This housing covers a floor robot's right drive wheel and holds its arm down in two chassis saddles. Datum: robot centre on the floor; x left, y rearward, z up.

- Chassis floor: z 22.6. Drilled studs, 6 mm thick and up to z 29: (-100.5, -71), (-112, 49.7), (-141, 29.7).
- Arm pivot: y -53, z 42. Journals: 27.6 mm at x -106 to -108.4; 8 mm at x -151.1 to -153.5. From x -109.1 outward, the sleeve that bears the larger journal is 29.4 mm thick.
- Wheel: 70 x 18 mm, centre (-120, 7.4, 35). The arm's top there is z 51, x -131 to -149.5; it pushes up with 25 N. The arm is 32 mm high with round ends, from y -68.5 to 23.4, and reaches z 58 at the pivot.
- The arm's horn, 7 mm wide at x -144.5 to -147.5, with a 3.6 mm finger inward to x -124, swings from y -59.2 to -46.8 at z 65.2, and must stop there.
- Spring, 26 N: hook at (-140.5, 14, 65.2), eye 4.2 mm.
- Switch: underside z 62.3, holes at (-121 ± 3.25, -39).
- Ceiling: z 72.2 over the wheel, 71.7 elsewhere; a rib 1.5 mm thick hangs from it to z 66.7 at x -150, from y -20 rearward.

60,000 a year.

A steady 26 N hangs on this piece for years, so I mould it in nylon with 30 % glass, which creeps little. The side walls are 2 to 2.4 mm thick, the roofs 1.8 over the arm and 1.3 over the wheel.

It is two joined boxes, open below. The one over the arm ends at z 60.5; the one over the wheel rises to 71.9 and clears the tyre by 0.6 mm. The arm box's upright inner corners are rounded to only 2.5 mm, so that the arm swings free: at 3.8 mm, for an even wall, they would cut 0.12 mm into the edge of its sleeve in front and 0.02 mm into its rear end. The smaller radius gives 0.3 mm of room and leaves 1.4 mm of wall. Notches in the side walls close over the journals with 0.15 mm of play. They widen downwards, so the housing drops straight on, and the mould can form them without slides.

A rib under the roof meets the arm above the axle. On the roof, a block stops the horn at full drop, and slots let horn and finger through. The spring's peg is 3.2 mm wide and held between two cheeks 7.2 mm apart: 26 x 7.2 / 4 = 47 N mm, or about 20 MPa. A window below the peg lets the core shape its underside. Three lugs fit over the studs, and a raised pad carries the switch.

The part in FreeCAD (millimetres):

```python
"""Wheel housing right."""

import math

import FreeCAD as App
import Part
from FreeCAD import Vector

SIDES = {"left": 1, "right": -1}


def pair(*spots):
    """Each spot, and its image on the robot's right."""
    return [(s * x, *rest) for x, *rest in spots for s in SIDES.values()]


def polar(r, angle):
    return r * math.cos(math.radians(angle)), r * math.sin(math.radians(angle))


WALL, DRAFT, LEAST_DRAFT = 2, 0.7, 0.55
BOSS = 6
CLEAR = 2.9
COVE = 1
SHUT_OFF = 4  # lean of an edge along which a mould's halves shut on each other
FLOOR = 22.6
STUD = 29
WHEEL_D = 70
PIVOT = (-53, 42)
ARM_X = 131
ARM_R = 16
ARM_DROP = 30
WHEEL_STAGES = [(0.5, 12, 39), (0.5, 14, 42), (0.7, 13, 34), (0.8, 13, 31)]  # module, pinion, wheel
ARM_L = sum(m * (a + b) / 2 for m, a, b in WHEEL_STAGES)
ARM_TILT = math.degrees(math.asin((PIVOT[1] - WHEEL_D / 2) / ARM_L))
AXLE_Y = PIVOT[0] + polar(ARM_L, ARM_TILT)[0]
HORN_L = 24
HORN_R = 3.5
SLEEVE_D = 27.6
TRUNNION_D = 8
HOUSING_X, HOUSING_Y, HOUSING_TOP, WHEEL_BOX = (106, 153.5), (-71.5, 26), 60.5, (132.5, -26, 46, 71.9)
HOUSING_HATS = [(100.5, -71), (112, 49.7), (141, 29.7)]
SPRING_X = 140.5
SPRING_PEG_Y = 14
SPRING_PEG = 3.2
HORN_UP, HORN_DOWN = [(PIVOT[0] + dy, PIVOT[1] + dz) for dy, dz in (polar(HORN_L, 90 + s * ARM_DROP / 2) for s in (1, -1))]
SWITCH, SWITCH_HOLES = (121, HORN_DOWN[0] + 7.75, HORN_DOWN[1] - 2.9), pair((3.25, 0))


def oblong(x0, x1, y0, y1, z, r=0):
    """A rectangular wire at height z, with corners of radius r."""
    if not r:
        return Part.makePolygon([Vector(x0, y0, z), Vector(x1, y0, z), Vector(x1, y1, z), Vector(x0, y1, z), Vector(x0, y0, z)])
    up = Vector(0, 0, 1)
    return Part.Wire([
        Part.makeLine(Vector(x0 + r, y0, z), Vector(x1 - r, y0, z)),
        Part.makeCircle(r, Vector(x1 - r, y0 + r, z), up, 270, 360),
        Part.makeLine(Vector(x1, y0 + r, z), Vector(x1, y1 - r, z)),
        Part.makeCircle(r, Vector(x1 - r, y1 - r, z), up, 0, 90),
        Part.makeLine(Vector(x1 - r, y1, z), Vector(x0 + r, y1, z)),
        Part.makeCircle(r, Vector(x0 + r, y1 - r, z), up, 90, 180),
        Part.makeLine(Vector(x0, y1 - r, z), Vector(x0, y0 + r, z)),
        Part.makeCircle(r, Vector(x0 + r, y0 + r, z), up, 180, 270),
    ])


def shut_lean(high):
    return high * math.tan(math.radians(SHUT_OFF))


def block(x0, x1, y0, y1, z0, z1, r=0, draft=DRAFT):
    """A block from z0 to z1. It narrows toward z1, so that it leaves the mould."""
    x0, x1 = sorted((x0, x1))
    lean = abs(z1 - z0) * math.tan(math.radians(draft))
    foot = oblong(x0, x1, y0, y1, z0, r)
    end = oblong(x0 + lean, x1 - lean, y0 + lean, y1 - lean, z1, r - lean if r else 0)
    return Part.makeLoft([foot, end], True, True)


def box(x0, x1, y0, y1, z0, z1):
    return Part.makeBox(x1 - x0, y1 - y0, z1 - z0, Vector(x0, y0, z0))


def post(d, x, y, z0, z1):
    """A round boss or pocket of diameter d at z0, with draft toward z1."""
    lean = (z1 - z0) * math.tan(math.radians(DRAFT))
    return Part.makeCone(d / 2, d / 2 - lean, z1 - z0, Vector(x, y, z0))


def rod(d, x, y, z0, z1):
    return Part.makeCylinder(d / 2, z1 - z0, Vector(x, y, z0))


def pilot(d, x, y, z0, z1):
    """The tapering hole for a thread-forming screw, with a lead-in at its mouth z0."""
    down = Vector(0, 0, -1)
    end = d / 2 - (z0 - z1) * math.tan(math.radians(LEAST_DRAFT))
    lead_in = Part.makeCone(d / 2 + 0.25, d / 2, 0.25, Vector(x, y, z0), down)
    return lead_in.fuse(Part.makeCone(d / 2, end, z0 - z1 - 0.25, Vector(x, y, z0 - 0.25), down))


def across(points, x0, x1):
    """Extrudes a profile of (y, z) along x. A pair (via, end) in place of a point draws an arc."""
    edges, last = [], Vector(x0, *points[0])
    for point in [*points[1:], points[0]]:
        if isinstance(point[0], tuple):
            via, end = [Vector(x0, *p) for p in point]
            edges.append(Part.Arc(last, via, end).toShape())
            last = end
        elif last.distanceToPoint(Vector(x0, *point)) > 1e-6:
            end = Vector(x0, *point)
            edges.append(Part.makeLine(last, end))
            last = end
    return Part.Face(Part.Wire(edges)).extrude(Vector(x1 - x0, 0, 0))


def bearing_notch(d, x, out):
    """The upper half of an arm's bearing, in the side wall at x. Its sides lean, and so does its end outside the wall."""
    r, below = d / 2 + 0.15, PIVOT[1] - FLOOR
    foot, reach = r + shut_lean(below), shut_lean(below + r) - (below + r) * math.tan(math.radians(DRAFT))
    notch = across([(-foot, -below), (-r, 0), ((0, r), (r, 0)), (foot, -below)], x - 4 * out, x + 4 * out)
    notch = notch.translated(Vector(0, *PIVOT))
    return notch.common(block(x - 8 * out, x + reach * out, PIVOT[0] - 30, PIVOT[0] + 30, FLOOR, HOUSING_TOP, draft=SHUT_OFF))


ARM_NOTCHES = [(SLEEVE_D, HOUSING_X[0], -1), (TRUNNION_D, HOUSING_X[1], 1)]
PEG_WINDOW = SPRING_PEG / 2 + shut_lean(HORN_UP[1] - HOUSING_TOP)


def make_wheel_housing_left():
    (x0, x1), (y0, y1), (wheel_x, wheel_y0, wheel_y1, wheel_top) = HOUSING_X, HOUSING_Y, WHEEL_BOX
    roof = HOUSING_TOP - 1.8
    housing = block(x0, x1, y0, y1, FLOOR, HOUSING_TOP, r=6)
    housing = housing.fuse(block(x0, wheel_x, wheel_y0, wheel_y1, FLOOR, wheel_top, r=3)).removeSplitter()
    housing = housing.fuse(block(HOUSING_HATS[0][0], x0 + 5, y0, y0 + 2.4, FLOOR, STUD + WALL)).removeSplitter()

    # Screw lugs that fit over the chassis's studs.
    housing = housing.fuse([post(9.6, x, y, FLOOR, STUD + WALL) for x, y in HOUSING_HATS]).removeSplitter()
    housing = housing.cut([post(BOSS + 0.4, x, y, FLOOR, STUD) for x, y in HOUSING_HATS])
    housing = housing.cut([rod(CLEAR, x, y, STUD, STUD + WALL) for x, y in HOUSING_HATS])

    for x, front, rear, top, r in ((x1, y0, y1, roof, 2.5), (wheel_x, wheel_y0, wheel_y1, WHEEL_D + 0.6, 2)):  # rounder corners would catch the arm
        cavity = block(x0 + 2.4, x - WALL, front + WALL, rear - WALL, FLOOR, top, r=r)
        cavity = cavity.makeFillet(COVE, [e for e in cavity.Edges if abs(e.CenterOfMass.z - top) < 0.01])
        housing = housing.cut(cavity)
    housing = housing.cut([bearing_notch(*notch) for notch in ARM_NOTCHES]).removeSplitter()

    housing = housing.fuse(block(ARM_X + 8, x1 - 1, AXLE_Y - 1, AXLE_Y + 1, roof, WHEEL_D / 2 + ARM_R + 0.22)).removeSplitter()  # the arm bears here under the robot's weight
    stop = HORN_DOWN[0] + HORN_R - 0.05
    housing = housing.cut(box(ARM_X + 12.5, ARM_X + 17.5, HORN_UP[0] - 5, stop, roof, HOUSING_TOP))
    housing = housing.cut(box(ARM_X - 8, ARM_X + 13, HORN_UP[0] - 3, HORN_UP[0] + 3, roof, HOUSING_TOP))
    housing = housing.fuse(block(ARM_X + 13.2, ARM_X + 18, stop, stop + 2.6, HOUSING_TOP, HORN_DOWN[1] + 2)).removeSplitter()  # ends the drop

    # the spring's peg, between two cheeks and over a window
    spring = Vector(SPRING_X, SPRING_PEG_Y, 0)
    r, z = SPRING_PEG / 2, HORN_UP[1]
    cheeks = [block(x - 1, x + 1, y - 4, y + 3, HOUSING_TOP, z + 2.4).translated(spring) for x, y in pair((4.6, 0))]
    housing = housing.fuse(cheeks).removeSplitter()
    peg = across([(-r, z), ((0, z - 1.3), (r, z)), ((0, z + 1.3), (-r, z))], -4.5, 4.5)
    housing = housing.fuse(peg.translated(spring)).removeSplitter()
    housing = housing.cut(box(-3.6, 3.6, -PEG_WINDOW, PEG_WINDOW, roof, HOUSING_TOP).translated(spring))

    x, y, z = SWITCH
    holes = [(x + dx, y + dy) for dx, dy in SWITCH_HOLES]
    housing = housing.fuse(box(x - 6, x + 6, y - 2, y + 2, HOUSING_TOP, z)).removeSplitter()
    housing = housing.fuse([rod(4, *spot, roof - 0.6, roof) for spot in holes]).removeSplitter()
    housing = housing.cut([pilot(1.45, *spot, z, roof - 0.6) for spot in holes])
    return housing.removeSplitter()


result = make_wheel_housing_left().mirror(Vector(0, 0, 0), Vector(1, 0, 0))
Part.show(result)
```
